Where the lead leaves the servo's housing it needs a seal that also takes the tug off the solder joints.

The opening is 6.1 wide and 3.0 high, in an end wall up to 1.35 thick. Its upper part belongs to one housing piece and its lower part to another, and the two close on the seal during assembly. Measured inward from the wall's outer face, a circuit board begins at 2.6. Outward, keep within 2, because the servo is threaded through a tight chassis opening lead first.

The lead is a flat ribbon of three cores side by side, each 1.3 across. It is threaded through before soldering. Dust, damp air, a little grease, 0 to 40 °C. All dimensions are in mm; we build 200,000 servos a year.

The housing closes on this part, so the closing can do the sealing. The neck is 6.4 × 3.3 mm, 0.3 over the opening each way, and the squeeze presses the rubber on the wall and on the lead together. NBR is soft enough for that and stands grease. It is moulded in a closed mould, with a blade that forms the way for the lead.

That way follows the ribbon: three 1.3 mm bores side by side, joined by a slot, so no gap is left between the cores.

A flange 7 × 4 on each side of the wall keeps the grommet from being pulled through. The inner one is 0.9 thick and ends 2.25 from the outer face, 0.35 short of the board. The outer one tapers into a nose 1.5 long, which supports the lead where it bends and stays within the 2 mm allowed.

The flanges hold the grommet, but the squeeze alone holds the lead in it too weakly: about 0.7 MPa on the 12.5 mm² of lead within the wall, at a friction of 0.5, is some 4 N, and a hand that unplugs the servo by its lead can pull 20 N. So the lead is glued into the inner 2 mm of its way with cyanoacrylate gel. Before soldering, the grommet is threaded a little too far, the lead is coated just inside it, and the grommet is drawn back over the glue. Gel doesn't creep, so the nose stays free to bend. On 18 mm² of glue, 20 N is 1.1 MPa, which such a joint bears on PVC insulation, but not on silicone; the lead must be ordered in PVC.

The inner flange can pass all of the 20 N to the wall: round the opening it is 18.2 mm long and 0.9 thick, so it bears 1.2 MPa in shear, which is little for NBR. But rubber gives. At a shear modulus of about 1 MPa, the 0.85 mm between lead and wall lets the lead move some 0.9 mm, so the cores are soldered with 1.5 mm of slack between grommet and board.

The model, in FreeCAD:

```python
"""Grommet."""

import math

import FreeCAD as App
import Part
from FreeCAD import Vector

COVER_WALL = 1.35
CORE_D = 1.3
NECK_W, NECK_H, FLANGE, FLANGE_T, GROMMET_NOSE = 6, 3, 0.5, 0.9, 1.5
SQUEEZE = 0.3  # of the grommet's neck in its notch, 15% of the rubber


def rounded_rectangle(w, h, r, z):
    x, y = w / 2, h / 2
    k = r * (1 - math.sqrt(0.5))

    def line(x1, y1, x2, y2):
        return Part.LineSegment(Vector(x1, y1, z), Vector(x2, y2, z)).toShape()

    def arc(x1, y1, x2, y2, x3, y3):
        return Part.Arc(Vector(x1, y1, z), Vector(x2, y2, z), Vector(x3, y3, z)).toShape()

    return Part.Wire([
        line(-x + r, -y, x - r, -y),
        arc(x - r, -y, x - k, -y + k, x, -y + r),
        line(x, -y + r, x, y - r),
        arc(x, y - r, x - k, y - k, x - r, y),
        line(x - r, y, -x + r, y),
        arc(-x + r, y, -x + k, y - k, -x, y - r),
        line(-x, y - r, -x, -y + r),
        arc(-x, -y + r, -x + k, -y + k, -x + r, -y),
    ])


def ribbon_way(z):
    """The three cores side by side, in section."""
    r = CORE_D / 2
    h = 0.7 * CORE_D / 2
    dx = math.sqrt(r**2 - h**2)  # where the flats meet the cores

    def line(x1, x2, y):
        return Part.LineSegment(Vector(x1, y, z), Vector(x2, y, z)).toShape()

    def arc(x1, y1, x2, y2, x3, y3):
        return Part.Arc(Vector(x1, y1, z), Vector(x2, y2, z), Vector(x3, y3, z)).toShape()

    return Part.Face(Part.Wire([
        arc(-CORE_D + dx, h, -CORE_D - r, 0, -CORE_D + dx, -h),
        line(-CORE_D + dx, -dx, -h),
        arc(-dx, -h, 0, -r, dx, -h),
        line(dx, CORE_D - dx, -h),
        arc(CORE_D - dx, -h, CORE_D + r, 0, CORE_D - dx, h),
        line(CORE_D - dx, dx, h),
        arc(dx, h, 0, r, -dx, h),
        line(-dx, -CORE_D + dx, h),
    ]))


def make_grommet():  # z runs along the lead from the outside of the wall
    nose = Part.makeLoft([
        rounded_rectangle(NECK_W + 2 * FLANGE, NECK_H + 2 * FLANGE, 0.8, 0),
        rounded_rectangle(NECK_W, NECK_H, 1, GROMMET_NOSE),
    ], True, False)
    neck = Part.Face(rounded_rectangle(NECK_W + 0.1 + SQUEEZE, NECK_H + SQUEEZE, 0.3, 0))
    neck = neck.extrude(Vector(0, 0, -COVER_WALL))
    flange = Part.Face(rounded_rectangle(NECK_W + 2 * FLANGE, NECK_H + 2 * FLANGE, 0.8, -COVER_WALL))
    flange = flange.extrude(Vector(0, 0, -FLANGE_T))
    grommet = nose.fuse([neck, flange])
    length = GROMMET_NOSE + COVER_WALL + FLANGE_T
    return grommet.cut(ribbon_way(-length).extrude(Vector(0, 0, 2 * length)))  # the lead is glued into the inner 2


result = make_grommet()
Part.show(result)
```
